The cables of a machine plug into a drilling head at one place. That place must stay put, with all cables connected, when the cover in front of it is taken off.

- Datum: the column's side face is x = 0. The lower M4 tapped hole in it is y = z = 0; the upper is at z = 95. y points to the back, where the cables arrive.
- Sockets, fitted from the front, with axes at x = 33: M20 at z = 45 (nut 24 mm across flats), M16 at z = 77 (19 mm), M10 at z = -8.65, 10.85 and 106.35 (12 mm).
- Cover: x = 0 to 49, z = -42 to 137, ending at y = -12. It is screwed on with M4 at x = 39.5, z = -28 and 123.
- The panel must be earthed by an M4 stud and pass the earth on to the cover's screws.
- Load: plugging by hand. Coolant splash. 1,500 a year.

Sockets are pushed and pulled by hand, so I take 1.9 mm DC01 and not thin cover sheet. The panel is laser cut, bent once and zinc plated. Zinc protects it and still conducts, which paint would not, so the earth reaches the cover through its screws.

The foot lies on the column with two 4.5 mm holes. From there the panel stands out to x = 49 and runs the cover's full height, so it also forms the back of that box. It stays on the column by its own screws.

The socket holes are 0.2 mm over their threads: 20.2, 16.2 and three of 10.2 mm. With the axis at x = 33, the largest nut's corners end 2 mm inside the free edge. The two large nuts keep 7 mm between their corners.

A 4 mm hole at x = 15 and z = 91 takes the earth stud, pressed in.

CAD program (CadQuery, mm):

```python
"""Socket panel. Here the column's side face is x = 45, and its lower M4 hole is y = 44, z = 42. Heights among the constants are 139 more than on the part."""

import cadquery as cq

STROKE = 95
LIMIT_TRIP = 0.5
CLEARANCE = {2: 2.4, 4: 4.5, 5: 5.5, 6: 6.6, 8: 9, 10: 11}  # holes for screws, by thread
BODY_HALF = 45
QUILL_Z = 168
TAIL_SEAT_L = 24
BRACKET_T = 19.3  # height of the moving bracket, whose flag trips the head's three switches
BRACKET_Z = QUILL_Z + TAIL_SEAT_L - BRACKET_T
COVER_Z = 139
SIDE_Z = COVER_Z
SIDE_H = 179
SIDE_RIGHT = 94
SIDE_SCREW_X = 84.5
SIDE_SCREW_Z = (SIDE_Z + 14, SIDE_Z + SIDE_H - 14)
FLAG_H = 19
FLAG_Z = (BRACKET_T - FLAG_H) / 2
SWITCH_Z = [BRACKET_Z + FLAG_Z + z for z in (-LIMIT_TRIP, FLAG_H, FLAG_H + STROKE + LIMIT_TRIP)]  # the M10 sockets, each level with its switch: rear limit, home, forward limit
PANEL_T, PANEL_Y, PANEL_FOOT_Y, PANEL_SCREW_Y, PANEL_SCREW_Z = 1.9, 32, 51, 44, (181, 276)
PANEL_X, POWER_Z, ENCODER_Z, SOCKET_PLAY = 78, 226, 258, 0.2
# thread: in the panel
SWITCH_SOCKET_THREAD = 10  # M8 x 1 both sides, IEC 61076-2-104
ENCODER_SOCKET_THREAD = 16  # M12 x 1 A, IEC 61076-2-101
POWER_SOCKET_THREAD = 20  # M17 x 1
STUD_X = 60
STUD_Z = 272
STUD_D = 4

PANEL_BACK = PANEL_Y + PANEL_T
PANEL_HOLES = [(PANEL_X, POWER_Z, POWER_SOCKET_THREAD + SOCKET_PLAY), (PANEL_X, ENCODER_Z, ENCODER_SOCKET_THREAD + SOCKET_PLAY), *[(PANEL_X, z, SWITCH_SOCKET_THREAD + SOCKET_PLAY) for z in SWITCH_Z],
               (STUD_X, STUD_Z, STUD_D), *[(SIDE_SCREW_X, z, CLEARANCE[4]) for z in SIDE_SCREW_Z]]

panel = (
    cq.Workplane("XY")
    .polyline([
        (SIDE_RIGHT, PANEL_BACK),
        (BODY_HALF + PANEL_T, PANEL_BACK),
        (BODY_HALF + PANEL_T, PANEL_FOOT_Y),
        (BODY_HALF, PANEL_FOOT_Y),
        (BODY_HALF, PANEL_Y),
        (SIDE_RIGHT, PANEL_Y),
    ])
    .close()
    .extrude(SIDE_H)
    .edges(cq.selectors.NearestToPointSelector((BODY_HALF + PANEL_T, PANEL_BACK, SIDE_H / 2)))
    .fillet(PANEL_T)
    .edges(cq.selectors.NearestToPointSelector((BODY_HALF, PANEL_Y, SIDE_H / 2)))
    .fillet(2 * PANEL_T)
)

for x, z, d in PANEL_HOLES:
    panel = panel.cut(
        cq.Workplane("XZ", origin=(x, PANEL_BACK, z - SIDE_Z)).circle(d / 2).extrude(PANEL_T)
    )

panel = panel.cut(
    cq.Workplane("YZ", origin=(BODY_HALF, 0, 0))
    .pushPoints([(PANEL_SCREW_Y, z - SIDE_Z) for z in PANEL_SCREW_Z])
    .circle(CLEARANCE[4] / 2)
    .extrude(PANEL_T)
)

result = panel
```
